The fibre is fed into an LC plug after the plug has been put together. Something has to lead it, and the epoxy, past an open coil spring to the ferrule. Measured in mm from the front end of this part:

- The ferrule's brass holder offers a 1.3 bore from 0 to 2.2, flared at the back. In front of it the passage narrows to 1.0.
- The spring behind the holder is 1.6 inside.
- A fixed brass post follows with a 1.7 bore, ending at 19.6.
- The cable's jacket begins at 20.6.
- The buffered fibre is 0.9 across.
- Holder, ferrule and this part slide back together by up to 1.0, and mustn't drag on spring or post.
- The epoxy cures at about 110 °C.

We use 100,000 a year.

PTFE stands the 110 °C cure and slides easily on metal. The part has one section throughout, so it is extruded as thin-wall tube and cut square with a knife.

The outside is 1.4 mm. That is 0.1 over the holder's bore, so it stays put by a light press, and it still clears the spring by 0.1 mm all round and the post by 0.15. The bore is 1.1 mm, which gives the buffered fibre 0.1 all round. Where the holder squeezes the tube, the bore closes to about 1.0, in line with the passage ahead.

At 19.6 mm long it ends flush with the post, where the fibre is fed in. At the full 1.0 mm of retreat it just reaches the jacket.

The model, in CadQuery:

```python
"""Lead-in tube."""

import cadquery as cq

LEAD_IN_X = 5.0
LEAD_IN_D = 1.4
LEAD_IN_BORE = 1.1
BLOCK_END = 19.3
NECK_L = 5.3
NECK_END = BLOCK_END + NECK_L
LEAD_IN_L = NECK_END - LEAD_IN_X

result = (
    cq.Workplane("YZ")
    .circle(LEAD_IN_D / 2)
    .circle(LEAD_IN_BORE / 2)
    .extrude(LEAD_IN_L)
)
```
